We need a piece between a robot's tool flange and a bought parallel gripper. With the flange face's centre as origin, the flange has a 40 mm spigot standing 6 mm high, four M5 threads on a 31.5 mm circle at 45° to the gripper's length, and a 5 mm pin hole 15.75 mm from the centre, across the gripper. The gripper's flat base is 94 x 46 mm. Its four M4 screws come through from the front at ±38 and ±18 mm and need 9 mm of thread. The gripper weighs about 0.5 kg, and the flange can twist with 23 N m at its peak. The piece comes off the flange now and then and must go back in the same position. Only 40 a year are wanted, for dry classroom use.

Forty pieces a year justify no tooling, so it is milled from 6061-T6 bar in two set-ups. The block is 100 x 48 x 16 mm, just larger than the gripper's base.

A 40 mm recess, 3 mm deep, centres it on the flange's spigot. A 5 mm reamed hole takes a dowel that fixes the angle, so the adapter returns to the same place.

The gripper lies flat over the flange screws, so it comes off first, and their heads are sunk 6 mm and stay below the surface. That leaves 7 mm of metal under them. Four M5 screws at about 5 kN each hold 4 × 5,000 × 0.15 × 0.01575 = 47 N m by friction, twice the peak twist.

The M4 threads are 9 mm deep. With the drill's run-out they still end inside the 16 mm block.

The part in build123d (millimetres):

```python
"""Gripper adapter."""

import math
from typing import NamedTuple
from build123d import *

HAND = 80
LEAD = 0.5  # lead-in chamfer of seats and shafts
PITCH = {2.5: 0.45, 3: 0.5, 4: 0.7, 5: 0.8, 6: 1, 8: 1.25, 10: 1.5, 12: 1.75, 16: 2}
TAP_DRILL = {2.5: 2.05, 3: 2.5, 4: 3.3, 5: 4.2, 6: 5, 8: 6.8, 10: 8.5, 12: 10.2, 16: 14}
CLEAR = {2.5: 2.9, 3: 3.4, 4: 4.5, 5: 5.5, 6: 6.6, 8: 9, 10: 11}
X, Y, Z = Vector(1, 0, 0), Vector(0, 1, 0), Vector(0, 0, 1)


class Holes(NamedTuple):
    """Like holes: their mouths, the way out of the metal, and the kind: drill, tap, ream, flat (a counterbore), seat (a bored fit) or recess."""

    mouths: list
    out: Vector
    d: float
    depth: float
    kind: str = "drill"
    through: bool = False


class Reducer(NamedTuple):
    """Strain wave unit: outside, seat to output face, its own bolt circle, output and its bolt circle, spigot, input shaft or bore, and catalogue size."""

    outside: float
    length: float
    circle: float
    screw: float
    screws: int
    output: float
    out_circle: float
    out_screw: float
    out_screws: int
    spigot: float
    spigot_length: float
    shaft: float
    size: int


def bolt_circle(centre, axis, d, count, start=0):
    u, v = (Y, Z) if abs(axis.X) else (X, Z) if abs(axis.Y) else (X, Y)
    turns = [math.radians(start + 360 * k / count) for k in range(count)]
    return [Vector(centre) + (u * math.cos(t) + v * math.sin(t)) * (d / 2) for t in turns]


TWIST_GEAR = Reducer(62, 24, 55, 3, 6, 42, 13, 3, 6, 24, 2.9, 8, 17)  # flat cup type
TWIST_SEAT = 44
FLANGE_LENGTH = HAND - TWIST_SEAT - TWIST_GEAR.length
FLANGE_SPIGOT = 40
FLANGE_CIRCLE = 31.5


def facing(origin, out, x_dir=None):
    """The plane at origin whose normal is out."""
    return Plane(origin, x_dir=x_dir or (Y if abs(Vector(out).X) > 0.9 else X), z_dir=out)


def turned(profile, origin=(0, 0, 0), axis=Z):
    """A solid of revolution from (radius, height) points."""
    return Solid.revolve(Face(Wire.make_polygon([(r, 0, z) for r, z in profile])), 360, Axis.Z).moved(facing(origin, axis).location)


def drill_depth(holes):
    """How deep the full diameter of the drill goes."""
    return holes.depth + (3 * PITCH[holes.d] if holes.kind == "tap" and not holes.through else 0)


def cutters(*patterns):
    """What the tools take out for these holes."""
    solids = []
    for h in patterns:
        r, deep = h.d / 2, drill_depth(h) + 2 * h.through
        if h.kind == "seat":
            profile = [(r + LEAD, 0), (r, -LEAD), (r, -deep), (0, -deep)]
        elif h.through or h.kind in ("flat", "recess"):
            profile = [(r, 0), (r, -deep), (0, -deep)]
        elif h.kind == "tap":
            core = TAP_DRILL[h.d] / 2
            profile = [(r, 0), (r, -h.depth), (core, -h.depth), (core, -deep), (0, -deep - 0.36 * core)]
        else:
            profile = [(r, 0), (r, -deep), (0, -deep - 0.36 * r)]
        solids += [turned([(0, 0), *profile], mouth, h.out) for mouth in h.mouths]
    return solids


FLANGE_TAPS = Holes(bolt_circle((0, 0, 0), Z, FLANGE_CIRCLE, 4, 45), Z, 5, FLANGE_LENGTH, "tap", True)
FLANGE_DOWEL = Holes([Y * FLANGE_CIRCLE / 2], Z, 5, FLANGE_LENGTH, "ream", True)
ADAPTER, ADAPTER_RECESS = (100, 48, 16), 3
GRIPPER_HOLES = (76, 36)
ADAPTER_FACE = ADAPTER[2] - ADAPTER_RECESS
ADAPTER_PILOT = Holes([-Z * ADAPTER_RECESS], -Z, FLANGE_SPIGOT, ADAPTER_RECESS, "seat")
ADAPTER_HOLES = Holes([m + Z * ADAPTER_FACE for m in FLANGE_TAPS.mouths], Z, CLEAR[5], ADAPTER_FACE, through=True)
ADAPTER_SINKS = Holes(ADAPTER_HOLES.mouths, Z, 9.5, 6, "flat")
ADAPTER_DOWEL = Holes([FLANGE_DOWEL.mouths[0] + Z * ADAPTER_FACE], Z, 5, ADAPTER_FACE, "ream", True)
ADAPTER_TAPS = Holes([Vector(x * GRIPPER_HOLES[0] / 2, y * GRIPPER_HOLES[1] / 2, ADAPTER_FACE) for x in (-1, 1) for y in (-1, 1)], Z, 4, 9, "tap")

with BuildPart() as adapter:
    with BuildSketch(Plane.XY.offset(-ADAPTER_RECESS)):
        RectangleRounded(*ADAPTER[:2], 2)
    extrude(amount=ADAPTER[2])
    add(cutters(ADAPTER_PILOT, ADAPTER_HOLES, ADAPTER_SINKS, ADAPTER_DOWEL, ADAPTER_TAPS), mode=Mode.SUBTRACT)

result = adapter.part
```
